Please design the folding handle by which a user lifts the dust bin out of a robot vacuum cleaner. The full bin weighs 0.2 kg; the handle must stand a 10 N pull.

It lies in a recess of the bin's cover and must end flush with the cover's top. The pivot axis is 2.8 mm below that top. The recess is 6.1 mm deep and 70.2 mm wide. Its straight rear edge is 4 mm behind the axis, and its front is an arc of radius 35.1 centred 13.7 mm ahead of the axis; the walls lean in 2 degrees downward. On each side, an open-topped seat 4.1 mm wide runs from 34.5 to 38 mm off the centre line. Small caps close the seats once the handle is in.

It swings up 105 degrees. One finger should be enough to raise and carry it, and it should be easy to spot. Dry household dust. We need 60,000 a year.

The recess suggests a D-shaped plate, 69 mm wide, 51 mm long and 5.6 mm thick, with a finger hole 31 mm across. The hole's upper edge is rounded to 1.8 mm, because the finger pulls there.

It is moulded in red ABS, in one piece with its two pivot pins. These are 3.8 mm in diameter, stand 3 mm out at each side, and drop into the seats from above. At 10 N each carries 5 N; even at its tip that is 5 x 3 / 5.4 = 2.8 MPa in bending, so no steel pin is needed.

From below the plate is hollowed to a 2 mm top and walls of about 2 mm (3.4 mm at the rear), which keeps the visible face free of sink marks, except perhaps along its rear edge: the wall there is 1.7 times as thick as the top and may leave a faint one.

The lower rear edge is bevelled by 1.4 mm. A square corner would sit 4.0 mm from the axis and strike the recess's floor, 3.3 mm below it, as the handle rises. Bevelled, the edge passes at 3.1 mm.

The part in OpenSCAD (millimetres):

```openscad
/*
Handle, folded flat, in the robot's coordinates.

z points up from the floor, and the cover's top is at z = 65.5.
y points ahead, and the pivot axis is at y = -28, z = 62.7.
*/

$fn = 192;
eps = 0.01;

THIN = 2;
DRAFT = 1;
BIN_TOP = 65.5;
HANDLE_R = 34.5;
HANDLE_Y = -14.3;
HANDLE_T = 5.6;
FINGER_D = 31;
FINGER_Y = -5;
HANDLE_PIVOT_Y = -28;
HANDLE_PIVOT_Z = BIN_TOP - HANDLE_T / 2;
HANDLE_PIN_D = 3.8;

CORNER_R = 1;
FINGER_FILLET = 1.8;
RIM_FILLET = 0.7;

z0 = BIN_TOP - HANDLE_T;
edge = HANDLE_PIVOT_Y - HANDLE_T / 2;

function polar(r, angle, centre = [0, 0]) = centre + r * [cos(angle), sin(angle)];

function arc(r, from, to, centre, steps = 16) =
    [for (i = [0:steps]) polar(r, from + (to - from) * i / steps, centre)];

// Half section of a disc that narrows upward, with its top edge rounded
module disc_section(r, z1, draft, fillet, below) {
    h = z1 - z0;
    top = fillet > 0
        ? arc(fillet, draft, 90,
              [r - (h - fillet) * tan(draft) - fillet / cos(draft), z1 - fillet])
        : [[r - h * tan(draft), z1]];
    polygon(concat(
        [[0, z0 - below], [r + below * tan(draft), z0 - below]],
        top,
        [[0, z1]]
    ));
}

// A round front and two small rear corners, drafted from z0 up to z1
module handle_outline(z1, draft, grow = 0, rear = 0, fillet = 0, below = 0) {
    r = HANDLE_R + grow;
    y = HANDLE_PIVOT_Y - rear;
    hull() {
        translate([0, HANDLE_Y, 0])
            rotate_extrude(angle = 180)
                disc_section(r, z1, draft, fillet, below);
        for (side = [-1, 1])
            translate([side * (r - CORNER_R), y + CORNER_R, 0])
                rotate_extrude()
                    disc_section(CORNER_R, z1, draft, fillet, below);
    }
}

// The finger hole narrows downward and has a rounded top edge
module finger_hole() {
    r = FINGER_D / 2;
    f = FINGER_FILLET;
    centre = [r - f * tan(DRAFT) + f / cos(DRAFT), BIN_TOP - f];
    translate([0, FINGER_Y, 0])
        rotate_extrude()
            polygon(concat(
                [[0, z0 - eps], [r - (HANDLE_T + eps) * tan(DRAFT), z0 - eps]],
                arc(f, 180 - DRAFT, 90, centre),
                [[centre[0], BIN_TOP + eps], [0, BIN_TOP + eps]]
            ));
}

module hollow() {
    r = FINGER_D / 2 + 2;
    difference() {
        handle_outline(BIN_TOP - THIN, 2, grow = -1.8, rear = -0.6, below = eps);
        translate([0, FINGER_Y, z0 - 1])
            cylinder(r1 = r - (HANDLE_T + 1) * tan(2), r2 = r, h = HANDLE_T + 1);
    }
}

difference() {
    handle_outline(BIN_TOP, DRAFT, rear = HANDLE_T / 2, fillet = RIM_FILLET);
    finger_hole();
    hollow();
    translate([-40, 0, 0])
        rotate([90, 0, 90])
            linear_extrude(80)
                polygon([[edge - 1, z0 - 1], [edge + 2.4, z0 - 1], [edge - 1, z0 + 2.4]]);
}

for (side = [1, -1])
    translate([side * (HANDLE_R - 1), HANDLE_PIVOT_Y, HANDLE_PIVOT_Z])
        rotate([0, side * 90, 0])
            cylinder(d = HANDLE_PIN_D, h = 4);
```
